Please design the joint between the handlebar of a stone lifter and one of the two tubes that carry it. The datum is the point where their axes cross at right angles.

- Bar: 25 mm steel tube, painted. It is slid through the joint at assembly, then locked so that it neither turns nor shifts.
- Carrying tube: stainless 304, 30 outside with a 2 mm wall, running back from the joint. It stays on for good.
- Release button: a 10 mm rod on the carrying tube's axis passes through bar and joint and moves 8. In front it runs in a flanged plastic bush, 12 outside and 4 deep, which the joint must hold without touching the bar.

When someone leans on one grip with 300 N, the nearer joint takes 387 N downward. Wet hands and slurry are normal. At two per lifter we need 600 a year.

The part is a thick sleeve round the bar, with the carrying tube welded to its back. It is turned from stainless 304, the tube's own steel, so the two weld well and need no paint where wet hands rub.

The bore of 25.5 lets the painted bar slide through. The outside is 34, which does two things. It is wider than the 30 tube, whose coped end can therefore sit on it all round. And it makes the wall 4.25, so the 4 deep bush goes in whole and stops short of the bar.

With a length of 64, the sleeve holds the bar for 17 mm beyond each side of the tube.

Cross holes follow the turning: 12 through the front wall for the bush, 10.2 through the back wall for the rod, and an M4 thread from below for a set screw that locks the bar. The wall gives this screw six turns. Its ends are chamfered outside.

The model, in OpenSCAD:

```openscad
// Tee sleeve.

$fn = 96;

eps = 0.01;

M4 = [4, 0.7];
BAR_D = 25;
TEE_D = 34;
TEE_L = 64;
TEE_BORE = BAR_D + 0.5;
PUSH_D = 10;
BUTTON_BUSH = [12, 4];
PUSH_HOLE = PUSH_D + 0.2;
CHAMFER = 1;

// Rotations that point a cylinder's z along each way.
RIGHT = [0, 90, 0];
BACK = [-90, 0, 0];
FRONT = [90, 0, 0];
DOWN = [180, 0, 0];

// A bar along x, chamfered at both ends.
module sleeve_body() {
    rotate(RIGHT)
        hull() {
            cylinder(d = TEE_D - 2 * CHAMFER, h = TEE_L, center = true);
            cylinder(d = TEE_D, h = TEE_L - 2 * CHAMFER, center = true);
        }
}

module tee_sleeve() {
    difference() {
        sleeve_body();
        rotate(RIGHT) cylinder(d = TEE_BORE, h = TEE_L + 2 * eps, center = true);
        rotate(BACK) cylinder(d = PUSH_HOLE, h = 2 * TEE_D, center = true);
        rotate(FRONT) cylinder(d = BUTTON_BUSH[0], h = TEE_D);
        rotate(DOWN) cylinder(d = M4[0], h = TEE_D);
    }
}

tee_sleeve();
```
